Wet hands turn this handle to open or shut an outdoor hose valve, and its direction must show which it is. Heights count from the pipe's axis. The stem has a 9.45 mm shoulder at 22.3 mm, then an 8 mm shank with flats 5.2 mm apart up to 26.5 mm, then M5 to 32.9 mm. A flange nut, 11.8 mm across and 6.2 mm high, holds the handle and needs a socket. Below stands a fixed neck, 15 mm across, up to 21.8 mm. Two lugs on it, square to the pipe, are 5.4 mm wide, reach 11.2 mm from the stem's axis and span heights 15.2 to 19 mm; they must limit the turn to 90°. Turning takes about 1.5 N m, with at most 60 N at the tip. Rough use is 3 N m. Nothing may reach beyond 35 mm from the stem. We need 200,000 a year.

With 1.5 N m and 60 N the handle must reach at least 25 mm. The long wing reaches 30.7 mm, where 49 N is enough; the other is 16.7 mm, so the handle reads as a pointer.

At 3 N m the stem's flats press about 115 MPa into the hole, so the material is aluminium A380 and not plastic. Die casting forms the keyed hole, cup and stop in one shot with two die halves and no slides. The hole has only 1° of draft, to keep its grip; the other cored faces have 3.5°. The wings are hollow from below, with walls of 2 to 3 mm.

The nut sits in a 16.8 mm cup with room for a socket. The boss rests on the stem's shoulder, 0.5 mm clear of the neck, so tightening the nut doesn't jam the turn. Under the hub, one 60° tab hangs between the lugs and meets one at each end. Powder coat protects it outdoors.

CAD program (FreeCAD, mm):

```python
"""Handle."""

from math import acos, atan, cos, pi, radians, sin, tan

import FreeCAD as App
import Part
from FreeCAD import Vector

SOFT_EDGE = 0.5
OVERLAP = 0.05  # by which a blend starts inside the face that it leaves
NECK_TOP = 21.8
LUG_W = 5.4
SHANK_D = 8
FLATS = 5.2
FLATS_Z = NECK_TOP + 0.5
HUB_D, HUB_TOP, WING_Z, SKIRT_Z, RIM_R = 22, 34.2, 19.8, 14.6, 0.8
CUP_D, CUP_Z = 16.8, 27.4
LONG_WING, SHORT_WING, ROOT_W, TIP_W, WING_R, ROOT_R = 30.7, 16.7, 10.8, 9.4, 1.6, 1.5
TOP_R, LOW_R = 1.2, 0.7
PARTING_Z = WING_Z + LOW_R
CROWN_R, CROWN_Z = 130, 34
DRAFT, CORE_DRAFT = 1.5, 3.5
SKIRT_BORE, HOOD_Z, BOSS_D, WALL, KEY_PLAY, KEY_DRAFT = 18, 24.3, 12, 2, 0.05, 1
STOP_W = LUG_W / 2 + 0.1  # from the axis to each end of the stop tab, at its foot


def closed_wire(bends):
    """A closed wire through bends, each of them a sharp corner [point] or an arc's three points."""
    edges = []
    for bend, following in zip(bends, bends[1:] + bends[:1]):
        if len(bend) == 3:
            edges.append(Part.Arc(*bend).toShape())
        if (following[0] - bend[-1]).Length > 1e-6:
            edges.append(Part.LineSegment(bend[-1], following[0]).toShape())
    return Part.Wire(edges)


def profile(outline, blends=()):
    """A face in the XZ plane from its (x, z) corners; blends: (corner's index, radius)."""
    points = [Vector(x, 0, z) for x, z in outline]
    bends = [[point] for point in points]
    for i, radius in blends:
        corner = points[i]
        back = (points[i - 1] - corner).normalize()
        ahead = (points[(i + 1) % len(points)] - corner).normalize()
        half = back.getAngle(ahead) / 2
        middle = (back + ahead).normalize() * (radius / sin(half) - radius)
        reach = radius / tan(half)
        bends[i] = [corner + back * reach, corner + middle, corner + ahead * reach]
    return Part.Face(closed_wire(bends))


def turned(*outline, blends=()):
    """A round solid from its (radius, height) corners; blends: (corner's index, radius)."""
    return profile(outline, blends).revolve(Vector(0, 0, 0), Vector(0, 0, 1), 360)


def bar(*outline, blends=()):
    """A bar along Y, centred on the axis, from its (x, z) corners."""
    face = profile(outline, blends).translated(Vector(0, -HUB_D, 0))
    return face.extrude(Vector(0, 2 * HUB_D, 0))


def drafted(plan, draft):
    """A plan drawn up from the wings' underside to the hub's top.

    The plan lists its arcs counterclockwise: (x, y, radius, start, end), where the angles are
    those of the outward normal and a hollow arc has a negative radius.
    """
    wires = []
    for z in (WING_Z, HUB_TOP):
        inset = (z - WING_Z) * tan(radians(draft))
        wires.append(closed_wire([
            [
                Vector(x + (radius - inset) * cos(a), y + (radius - inset) * sin(a), z)
                for a in (start, (start + end) / 2, end)
            ]
            for x, y, radius, start, end in plan
        ]))
    return Part.makeLoft(wires, True, True)


def crowned(plan, draft, drop, edge):
    """A plan drawn up from the wings' underside to the arched top, less drop, with round edges."""
    crown = Part.makeCylinder(CROWN_R - drop, 2 * HUB_D, Vector(0, 0, -HUB_D))
    crown = crown.rotated(Vector(0, 0, 0), Vector(1, 0, 0), 90)
    crown = crown.translated(Vector(0, 0, CROWN_Z - CROWN_R))
    solid = drafted(plan, draft).common(crown)
    top = max(solid.Faces, key=lambda face: face.CenterOfMass.z)
    return solid.makeFillet(edge, top.Edges)


def wing_arcs(length):
    """The arcs at the tip and the root of a wing along +X, on its +Y side."""
    slope = atan((ROOT_W - TIP_W) / 2 / length)
    normal = pi / 2 - slope
    offset = ROOT_W / 2 * cos(slope)  # from the axis to the wing's side
    tip_x = length - WING_R
    tip_y = (offset - WING_R - tip_x * sin(slope)) / cos(slope)
    root = HUB_D / 2 - OVERLAP + ROOT_R
    angle = normal - acos((offset + ROOT_R) / root)
    return [
        (tip_x, tip_y, WING_R, 0, normal),
        (root * cos(angle), root * sin(angle), -ROOT_R, normal, angle),
    ]


lean, core_lean, r = tan(radians(DRAFT)), tan(radians(CORE_DRAFT)), HUB_D / 2
short_side = wing_arcs(SHORT_WING)
long_side = [
    (-x, y, radius, pi - end, pi - start)
    for x, y, radius, start, end in reversed(wing_arcs(LONG_WING))
]
side = [
    *short_side,
    (0, 0, r - OVERLAP, short_side[-1][4], long_side[0][3]),
    *long_side,
]
plan = side + [(x, -y, radius, -end, -start) for x, y, radius, start, end in reversed(side)]
cores = []  # the wings are hollow from below
for way, tip in ((-1, LONG_WING), (1, SHORT_WING)):
    middle = way * (r + tip - WALL) / 2
    dx = (tip - WALL - r) / 2 - WING_R
    dy = TIP_W / 2 - WALL - WING_R
    core = [
        (middle + sx * dx, sy * dy, WING_R, i * pi / 2, (i + 1) * pi / 2)
        for i, (sx, sy) in enumerate([(1, 1), (-1, 1), (-1, -1), (1, -1)])
    ]
    cores.append(crowned(core, CORE_DRAFT, WALL, RIM_R))
wings = crowned(plan, DRAFT, 0, TOP_R)
underside = min(wings.Faces, key=lambda face: face.CenterOfMass.z)
wings = wings.makeFillet(LOW_R, underside.Edges)
hub = turned(
    (0, SKIRT_Z),
    (r - lean * (PARTING_Z - SKIRT_Z), SKIRT_Z),
    (r, PARTING_Z),
    (r - lean * (HUB_TOP - PARTING_Z), HUB_TOP),
    (0, HUB_TOP),
    blends=[(1, SOFT_EDGE), (3, RIM_R)],
)
cup = turned(
    (0, CUP_Z),
    (CUP_D / 2 - core_lean * (HUB_TOP - CUP_Z), CUP_Z),
    (CUP_D / 2, HUB_TOP),
    (0, HUB_TOP),
    blends=[(1, RIM_R)],
)
boss = BOSS_D / 2 + core_lean * (HOOD_Z - FLATS_Z)
hood = turned(
    (0, SKIRT_Z),
    (SKIRT_BORE / 2, SKIRT_Z),
    (SKIRT_BORE / 2 - core_lean * (HOOD_Z - SKIRT_Z), HOOD_Z),
    (boss, HOOD_Z),
    (BOSS_D / 2, FLATS_Z),
    (0, FLATS_Z),
    blends=[(2, RIM_R), (3, RIM_R)],
)
# leaves of the skirt one tab, which turns from lug to lug
cut = bar(
    (-HUB_D, 0),
    (HUB_D, 0),
    (HUB_D, WING_Z),
    (core_lean * (WING_Z - SKIRT_Z) - STOP_W, WING_Z),
    (-STOP_W, SKIRT_Z),
    (-HUB_D, SKIRT_Z),
    blends=[(3, RIM_R), (4, RIM_R)],
)
notch = cut.fuse(cut.rotated(Vector(0, 0, 0), Vector(0, 0, 1), 90)).removeSplitter()
handle = wings.fuse(hub).removeSplitter()
for hollow in (cup, hood, notch, *cores):
    handle = handle.cut(hollow).removeSplitter()
top = max(handle.Faces, key=lambda face: face.CenterOfMass.z)
mouth = min(top.Edges, key=lambda edge: edge.Curve.Radius)
handle = handle.makeFillet(SOFT_EDGE, [mouth])

play = KEY_PLAY + (CUP_Z - FLATS_Z) * tan(radians(KEY_DRAFT))
flats = bar(  # keyed to the stem's flats
    (-FLATS / 2 - play, FLATS_Z),
    (FLATS / 2 + play, FLATS_Z),
    (FLATS / 2 + KEY_PLAY, CUP_Z),
    (-FLATS / 2 - KEY_PLAY, CUP_Z),
)
key = Part.makeCone(
    SHANK_D / 2 + play, SHANK_D / 2 + KEY_PLAY, CUP_Z - FLATS_Z, Vector(0, 0, FLATS_Z)
).common(flats)

result = handle.cut(key).removeSplitter()
Part.show(result)
```
